- Back half of a toy robot's head. With the face half it encloses the neck, and the head turns on it.
- Datum: the hatch axis below the head; z up, y rearward. The halves meet at y = 0.
- Face outline at the joint, half widths: 4.6 at z 3.7, 6.9 from z 7.5 to 17, 3.6 at z 20.6. Ears reach 8.2 up to z 21.2, a crest z 21.4.
- The face has a 4.6 mm boss ending at y 0, z 13, with a 1.9 mm hole 5.4 mm deep for the toy's standard 2.3 x 8 screw (head 4.4 mm).
- Neck: 5.5 mm post with two springy ears, 8 mm across, z 6.95 to 8.45.
- The head swings through the truck's back: keep within 22.6 mm of the axis and 17.4 mm wide.
- 67 N pull on the head.
- 200,000 yearly.

This half has to trap the neck, take the screw and still clear the truck's back as the head swings through. It is an ABS shell parted at its rim, so it leaves the mould with a straight pull.

The shell is 7.2 mm deep with a rounded back. The crest stands 0.4 mm further out and tapers, so its far corner is at √(21.13² + 7.6²) = 22.5 mm from the axis, just inside the 22.6 allowed.

A 5.7 mm throat runs on the post. Above it the collar is bored 7.92 mm, so the 8 mm ears press lightly and brake the head. The floor under the ears, from z 3.7 to 6.8, takes the pull.

The screw head sits in a 5.2 mm well whose floor is at y 3.2. That leaves 8 - 3.2 = 4.8 mm of screw in the face, short of the hole's end. A 7 mm tube round the well bears on the face's boss.

CAD program (CadQuery, mm):

```python
"""Helmet."""

import math
import cadquery as cq

# outlines are lists of (x, z) or (x, z, corner radius), counterclockwise
DRAFT, FINE = 1, 0.6  # on the shell's sides; on the screw's tube and well
BORE_PLAY = 0.2
CLEAR_D = 2.5
SINK_D = 5.2
POST_D, POST_FLANGE_D = 5.5, 8  # the neck's post, and across its ears
NECK_GRIP = (0.11, 0.04)
PANEL_H = 3.7
HEAD_FLOOR_Z, HEAD_COLLAR_Z = 6.8, 8.7
HEAD = [(4.6, PANEL_H, 0.8), (6.9, 7.5, 2), (6.9, 17, 3), (3.6, 20.6, 2)]
HEAD_DEPTH, HEAD_ROUND, HEAD_SCREW_Z, HEAD_SCREW_Y = (4.8, 7.2), 1.5, 13, 3.2
HEAD_ROOM = [(5.6, HEAD_COLLAR_Z, 0.6), (5.6, 16.5, 2), (3, 19.3, 1)]
HEAD_EAR, HEAD_EAR_Y = [(6.2, 8), (8.2, 9.5, 0.8), (8.2, 21.2, 0.5), (6.8, 21.2, 0.5), (6.2, 16)], 1.8
CREST = [(0.9, 15.2), (1.5, 21.4, 0.5)]


def whole(half):
    return half + [(-p[0], *p[1:]) for p in reversed(half)]


def corners(outline):
    """Each point with the directions that lead to and from it, and its corner radius."""
    points = [cq.Vector(p[0], p[1], 0) for p in outline]
    return [
        (
            p,
            (p - points[k - 1]).normalized(),
            (points[(k + 1) % len(points)] - p).normalized(),
            outline[k][2] if len(outline[k]) > 2 else 0,
        )
        for k, p in enumerate(points)
    ]


def inset(outline, by):
    """The outline moved inward all round; its corner radii follow."""
    moved = []
    for p, before, after, r in corners(outline):
        scale = by / (1 + before.dot(after))
        x = p.x - (before.y + after.y) * scale
        z = p.y + (before.x + after.x) * scale
        moved.append((x, z, max(r - by, 0.15) if r else 0))
    return moved


def sketch(y, outline):
    """The outline as a closed wire at y."""
    wire = cq.Workplane("XZ", origin=(0, y, 0))
    for k, (p, before, after, r) in enumerate(corners(outline)):
        if r:
            half = math.acos(before.dot(after)) / 2
            start = p - before * (r * math.tan(half))
            middle = p + (after - before).normalized() * (r * (1 / math.cos(half) - 1))
            end = p + after * (r * math.tan(half))
        else:
            start = p
        wire = wire.lineTo(start.x, start.y) if k else wire.moveTo(start.x, start.y)
        if r:
            wire = wire.threePointArc((middle.x, middle.y), (end.x, end.y))
    return wire.close().val()


def lean(depth, draft=FINE):
    return depth * math.tan(math.radians(draft))


def blend(*sections):
    """A ruled loft through (place, outline) sections."""
    return cq.Workplane(obj=cq.Solid.makeLoft([sketch(y, outline) for y, outline in sections], True))


def pad(depth, outline, draft):
    """Extrudes the outline from y = 0; it leans inward on the way."""
    return blend((0, outline), (depth, inset(outline, lean(depth, draft))))


def cone(start, end, start_r, end_r):
    """A round, drafted tool about the screw's axis."""
    return cq.Workplane(
        obj=cq.Solid.makeCone(start_r, end_r, end - start, cq.Vector(0, start, HEAD_SCREW_Z), cq.Vector(0, 1, 0))
    )


def make_helmet():
    side, depth = HEAD_DEPTH
    outline = whole(HEAD)
    helmet = blend(
        (0, outline),
        (side, inset(outline, lean(side, DRAFT))),
        (depth - 0.8, inset(outline, HEAD_ROUND / 2)),
        (depth, inset(outline, HEAD_ROUND)),
    )
    ear = pad(HEAD_EAR_Y, HEAD_EAR, 3)
    helmet = helmet.union(ear).union(ear.mirror("YZ"))
    helmet = helmet.union(pad(depth + 0.4, whole(CREST), 2))
    helmet = helmet.cut(pad(side + 0.6, whole(HEAD_ROOM), 2))

    # the neck's post and its ears
    post = (
        cq.Workplane("XY", origin=(0, 0, PANEL_H - 1))
        .circle((POST_D + BORE_PLAY) / 2)
        .extrude(HEAD_FLOOR_Z - PANEL_H + 1)
    )
    flange = (
        cq.Workplane("XY", origin=(0, 0, HEAD_FLOOR_Z))
        .circle(POST_FLANGE_D / 2 - NECK_GRIP[1])
        .extrude(HEAD_COLLAR_Z + 0.5 - HEAD_FLOOR_Z)
    )
    helmet = helmet.cut(post).cut(flange)

    # the screw's tube, well and clearance hole
    tube_r, sink_r = (SINK_D + 1.8) / 2, SINK_D / 2
    helmet = helmet.union(cone(0, depth - 1, tube_r, tube_r + lean(depth - 1)))
    helmet = helmet.cut(cone(HEAD_SCREW_Y, depth + 1, sink_r - lean(depth + 1 - HEAD_SCREW_Y), sink_r))
    clearance = cq.Workplane("XZ", origin=(0, 0, HEAD_SCREW_Z)).circle(CLEAR_D / 2).extrude(-HEAD_SCREW_Y)
    return helmet.cut(clearance)


result = make_helmet()
```
